On top of a furnace, a sheet-metal hood covers live heater terminals. It tips up about a pivot near its front, with one post at each side. 24 posts a year.

- The posts stand on the vessel's round jacket, 1880 mm outside. The pivot lies 1095 above the vessel's axis.
- The hood's side walls are 2 thick, their inner faces 303 from the middle. The posts stand just inside them. An M12 × 16 screw through each wall is the pivot.
- The hood opens by 33°, and a post must stop it there. With the hood shut, its roof's front edge lies 25 in front of the pivot and 74 to 76 above.
- A 10 mm pin, pushed through one side wall into the post, holds the hood open. It sits 72 behind the pivot and 10 below.
- Open, the hood's 21 kg act 570 behind the pivot.

Each post has to be pivot, end stop and seat for the locking pin. I laser-cut it from 8 mm S235 plate.

The outline is symmetrical, with a horn and a pin hole on both sides of the pivot. One horn and one pin hole would do on any one post, but this way a single part fits left and right with its foot bevelled the proper way. The bevel, about 18°, lays the foot on the curved jacket for welding.

The horn's edge follows the front edge of the hood's roof at 33°, so the sheet meets it flat. The pivot hole is tapped M12 through the full 8 mm. The pin holes are 10.3, for an easy push fit.

Held open, the hood puts 21 × 9.81 × 0.57 = 117 N·m on the post with the pin. The neck is 50 wide, which gives 117,000 / (8 × 50² / 6) = 35 MPa. The pin, 73 from the pivot, presses with 1.6 kN, or 20 MPa on its hole.

CAD program (CadQuery, mm):

```python
"""Hood post. It carries a pivot; the raised hood's front edge meets one of its horns."""

import math
import cadquery as cq

AXIS_Z = 1385  # height of the vessel's axis
FIT = 0.05  # fit-up gap of a welded seam
JACKET_R = 940
HOOD_Z = 2480
HOOD_W = 610
HOOD_H = 152
HOOD_LIFT = 33


def sin(degrees):
    return math.sin(math.radians(degrees))


def cos(degrees):
    return math.cos(math.radians(degrees))


def mirrored(half):
    """An outline that is symmetric about u = 0."""
    return half + [(-u, v) for u, v in reversed(half)]


def bevel_to_jacket(y, z):
    """The cutter that bevels the foot of an upright plate whose origin lies at y and z from the vessel's axis, with its own z outward."""
    rise = math.sqrt((JACKET_R + FIT) ** 2 - (y + 5) ** 2)
    plane = cq.Plane(origin=(0, rise - z, 5), xDir=(1, 0, 0), normal=(0, -rise, -y - 5))
    return cq.Workplane(plane).rect(100, 100).extrude(50)


HOOD_POST_Y, HOOD_NOSE, HOOD_ROOF = HOOD_W / 2 - 12.5, 25, HOOD_H / 2 - 2
HOOD_PIN_X, HOOD_PIN_Z = 72, -10  # from the pivot to the pin that holds the hood up

horn = [(HOOD_NOSE * cos(HOOD_LIFT) + v * sin(HOOD_LIFT), v * cos(HOOD_LIFT) - HOOD_NOSE * sin(HOOD_LIFT)) for v in (HOOD_ROOF + 6, HOOD_ROOF - 20)]

result = (
    cq.Workplane("XY")
    .polyline(mirrored([(40, -220), (25, -70), (95, -22), (95, 5), (68, 30), *horn]))
    .close()
    .pushPoints([(0, 0)])
    .circle(12 / 2)
    .pushPoints([(-HOOD_PIN_X, HOOD_PIN_Z), (HOOD_PIN_X, HOOD_PIN_Z)])
    .circle(10.3 / 2)
    .extrude(8)
    .cut(bevel_to_jacket(HOOD_POST_Y, HOOD_Z - AXIS_Z))
)
```
